In a robot's shoulder, a gearbox shaft drives the arm's hub through a wedge that lies in a V-slot. This part pulls the two together, and the arm's cable passes through it. Datum: the shaft's end face, where the part bears; depths in mm from there.

- Shaft: bore 10.1, about 27 long up to the slot. The end face is 16.4 across, with a bearing's ring just outside it.
- Hub: M10 × 1 thread from 27.6 to 44 deep, then a 9 bore.
- Cable: threaded through after assembly, with three crimped contacts of 2.5 diameter side by side.
- Load: at 18 N m, where the gearbox slips, the slot's flanks push shaft and hub apart with 1,550 N.
- Access: from the shaft's end only, with a hand tool.
- It must not work loose as the arm swings to and fro.
- 200 a year.

A hollow screw does both jobs. Three 2.5 mm contacts in a bundle need a circle of 5.4 mm, so the bore is 6 mm. Both its edges are chamfered by 0.5 mm, to spare the cable.

That bore takes the place of a key socket, so the head is an outside hexagon, 14 mm across flats and 4 mm high. Its corners reach 16.2 mm, which stays inside the shaft's end face and off the bearing. The screw is turned from 14 mm hexagon bar of C45 and blackened.

The shank is 42 mm long and 10 mm thick. The last 17 mm are threaded, and 14 mm of that engage in the hub. Between thread root and bore remain 32 mm² of steel, so 1,550 N gives 48 MPa. That leaves ample room to tighten the screw well beyond the separating force, which keeps the wedge seated. Threadlocker secures it.

The part in build123d (millimetres):

```python
"""Draw screw. Hollow for the arm's cable."""

import math
from build123d import *

ADD = Mode.ADD
CUT = Mode.SUBTRACT
DRAW_D = 10
DRAW_LENGTH = 42
DRAW_BORE = 6
DRAW_HEAD = (14, 4)


def cylinder(d, a, b):
    a, b = Vector(a), Vector(b)
    return Solid.make_cylinder(d / 2, (b - a).length, Plane(a, z_dir=b - a))


def bore(d, a, b):
    add(cylinder(d, a, b), mode=CUT)


def polygon(points):
    return Face(Wire.make_polygon(points))


def prism(outline, span, plane=Plane.XY, mode=ADD):
    """Extrudes a face, or a polygon of points, between two distances from a plane."""
    face = outline if isinstance(outline, Face) else polygon(outline)
    add(Solid.extrude(plane.offset(span[0]) * face, plane.z_dir * (span[1] - span[0])), mode=mode)


def turned(profile, mode=ADD, at=Location()):
    """Revolves a profile of (diameter, z) about z."""
    add(at * Solid.revolve(polygon([(d / 2, 0, z) for d, z in profile]), 360, Axis.Z), mode=mode)


def hexagon(flats, turn=0):
    """Corners on the x axis unless turned."""
    return [(flats / 3 ** 0.5 * math.cos(t), flats / 3 ** 0.5 * math.sin(t)) for t in (math.radians(turn + 60 * k) for k in range(6))]


flats, height = DRAW_HEAD
with BuildPart() as screw:
    prism(hexagon(flats), (0, height))
    turned([(0, -DRAW_LENGTH), (DRAW_D - 1.4, -DRAW_LENGTH), (DRAW_D, 0.7 - DRAW_LENGTH), (DRAW_D, 0), (0, 0)])
    bore(DRAW_BORE, (0, 0, -DRAW_LENGTH), (0, 0, height))
    chamfer(screw.edges().filter_by(GeomType.CIRCLE).filter_by(lambda e: abs(2 * e.radius - DRAW_BORE) < 0.01), 0.5)

result = screw.part
```
